An oiled bronze bush carries a fan's shaft, and the oil that creeps out of its upper end must not be lost. Please design what closes the tube above it.

With the bush's upper end as zero: the tube's mouth is 8.9 mm in diameter and 1.6 mm deep. The bush is 8 mm in diameter with 0.3 mm chamfers. The shaft, 2.97 mm, turns at 1,500 rpm and must not be touched. A ring of 7.6 mm bore lies over the mouth from 1.8 mm up, and the rotor's boss, 6 mm in diameter, turns from 2.2 mm up.

The fan may lie in any position, at up to 60 °C. The tube is glass-filled PBT. The part goes in by a straight push, with no glue near the oil. 40,000 a year.

A small cap pressed into the mouth does this without glue. It is moulded in PBT-GF30 V-0, like the tube, so both grow alike with heat and the press fit holds.

The outside is 8.96 mm, 0.06 mm over the mouth, with a 0.3 mm chamfer below to start it straight. The height of 1.6 mm ends flush with the tube, so the ring above shuts the cap in if the fit ever relaxes.

Under a roof of 0.8 mm there is a room 6.8 mm across and 0.8 mm high. Oil that leaves the bush gathers there, against the bush's porous end, and can soak back in. The cap's rim rests on the outer edge of that end face.

The shaft passes through a 3.4 mm hole with about 0.2 mm all round: clear of contact, yet a narrow way out for oil.

CAD program (FreeCAD, mm):

```python
"""Oil cover."""

import FreeCAD as App
import Part
from FreeCAD import Vector

TUBE_TOP = 19.2
BUSH_L = 12
BUSH_Z = 5.6
BUSH_TOP = BUSH_Z + BUSH_L
OIL_COVER_D = 8.96
OIL_COVER_T = 0.8
OIL_COVER_BORE = 3.4
OIL_COVER_H, OIL_ROOM_D, LEAD_IN = TUBE_TOP - BUSH_TOP, 6.8, 0.3

oil_room = Part.makeCylinder(OIL_ROOM_D / 2, OIL_COVER_H - OIL_COVER_T)
bore = Part.makeCylinder(OIL_COVER_BORE / 2, OIL_COVER_H)

cover = Part.makeCylinder(OIL_COVER_D / 2, OIL_COVER_H)
bottom_edges = [e for e in cover.Edges if e.BoundBox.ZMax < LEAD_IN]
cover = cover.makeChamfer(LEAD_IN, bottom_edges)
cover = cover.cut(bore).cut(oil_room)

result = cover
Part.show(result)
```
